Please design the cap for the front end of a stator tooth. Fifty turns of 1.12 mm enamelled wire are wound tight over it, and it must keep them off the steel and in their place. A servo motor has twelve; we need 360,000 a year.

The core's end face is zero, and radii are from the motor's axis. The tooth is 9 mm wide from radius 34 to 52, between a shoe 13 mm wide and the yoke, with a radius of 0.5 mm in the corners. Film 0.25 mm thick already lines both flanks; its legs end 8.4 mm from the tooth's middle at the shoe and 13 mm at the yoke. The winding builds up 7 mm at the yoke and 3.3 at the shoe.

In front, the frame leaves 13 mm of depth between radii of 33 and 56 mm. Resin is poured round the coil ends afterwards. The material must not feed a fire.

The cap is a saddle between two cheeks, injection-moulded in PBT-GF30 V0: stiff under the wire's pull, and flame-retardant.

The saddle is 1.5 mm thick and 11.1 wide, so the wire stands clear of the tooth's sharp end. Its edges are rounded to 1.4 mm, more than the wire's own thickness, to spare the enamel.

The cheeks are 1.5 mm thick and 9.5 high. The winding ends 8.5 mm above the steel at the yoke, so the last turn still has 1 mm of cheek beside it. They are as wide as the film's legs, 16.8 mm at the shoe and 26 at the yoke, and have a degree of draft.

Below, skirts 0.8 mm thick at the root reach 3 mm into both slots, inside the film. They hold the cap on the tooth until it is wound, and cover the film's cut edge. The mould parts at the face that lies on the steel.

Straight skirts would drag in the mould, and square tips, flush with the inside of the film, could catch its edge and push it down the slot. So the skirts have a degree of draft on every side, which thins the tips from 0.8 mm to 0.7. That alone sets the tips only 0.05 mm clear of the film, too little where its edge stands off the steel, so they also have a 0.3 mm chamfer along the edge that faces the film. They enter 0.35 mm clear of it, with 0.4 mm of flat left at the tip, and fit closely only at the root.

CAD program (CadQuery, mm):

```python
"""Front insulator. A saddle over the tooth's end between two cheeks; its skirts reach down into the slots."""

import cadquery as cq

TOOTH_W = 9
SHOE_X = 34
YOKE_X = 52
SLOT_R = 0.5
LINER_T, LINER_SHOE_Y, LINER_YOKE_Y = 0.25, 8.4, 13
SKIRT_T, SKIRT_L, SADDLE_T, SADDLE_R, CHEEK_T, CHEEK_H = 0.8, 3, 1.5, 1.4, 1.5, 9.5
SKIRT_DRAFT, SKIRT_CHAMFER = 0.0175, 0.3  # a degree, as a slope; on the tip's edge that faces the film


def slot_lining(depth, inner_radius, outer_radius, start=0, trim=0):
    """A wall that follows the slot beside the tooth: along the shoe, the tooth and the yoke. The trim shortens its two legs."""
    shoe_end, yoke_end = LINER_SHOE_Y - trim, LINER_YOKE_Y - trim
    x0, x1, y0 = SHOE_X + start, YOKE_X - start, TOOTH_W / 2 + start
    inner_x0, inner_x1, inner_y0 = x0 + depth, x1 - depth, y0 + depth
    return (
        cq.Workplane("XY")
        .moveTo(x0, shoe_end)
        .lineTo(x0, y0 + outer_radius)
        .tangentArcPoint((x0 + outer_radius, y0), relative=False)
        .lineTo(x1 - outer_radius, y0)
        .tangentArcPoint((x1, y0 + outer_radius), relative=False)
        .lineTo(x1, yoke_end)
        .lineTo(inner_x1, yoke_end)
        .lineTo(inner_x1, inner_y0 + inner_radius)
        .tangentArcPoint((inner_x1 - inner_radius, inner_y0), relative=False)
        .lineTo(inner_x0 + inner_radius, inner_y0)
        .tangentArcPoint((inner_x0, inner_y0 + inner_radius), relative=False)
        .lineTo(inner_x0, shoe_end)
        .close()
        .val()
    )


def skirt_section(depth, bevel=0):
    """The skirt at that depth in the slot: every side leans in by the draft, and the film's side by the bevel too."""
    lean = SKIRT_DRAFT * depth
    lining = slot_lining(SKIRT_T - 2 * lean - bevel, 0.01, SLOT_R - LINER_T, LINER_T + lean + bevel, lean)
    return lining.moved(cq.Location((0, 0, -depth)))


COIL_FROM, COIL_TO, COIL_Y = SHOE_X + LINER_T + SKIRT_T, YOKE_X - LINER_T - SKIRT_T, TOOTH_W / 2 + LINER_T + SKIRT_T

saddle = (
    cq.Workplane("XY", origin=(COIL_FROM - 0.5, 0, 0))
    .box(COIL_TO - COIL_FROM + 1, 2 * COIL_Y, SADDLE_T, centered=(False, True, False))
    .edges("|X and >Z")
    .fillet(SADDLE_R)
)
shoe_cheek = (
    cq.Workplane("XY")
    .center(COIL_FROM - CHEEK_T / 2, 0)
    .rect(CHEEK_T, 2 * LINER_SHOE_Y)
    .extrude(CHEEK_H, taper=1)
)
yoke_cheek = (
    cq.Workplane("XY")
    .center(COIL_TO + CHEEK_T / 2, 0)
    .rect(CHEEK_T, 2 * LINER_YOKE_Y)
    .extrude(CHEEK_H, taper=1)
)
sections = [skirt_section(0), skirt_section(SKIRT_L - SKIRT_CHAMFER), skirt_section(SKIRT_L, SKIRT_CHAMFER)]
skirt = cq.Workplane(obj=cq.Solid.makeLoft(sections, True))

result = saddle.union(shoe_cheek).union(yoke_cheek).union(skirt).union(skirt.mirror("XZ"))
```
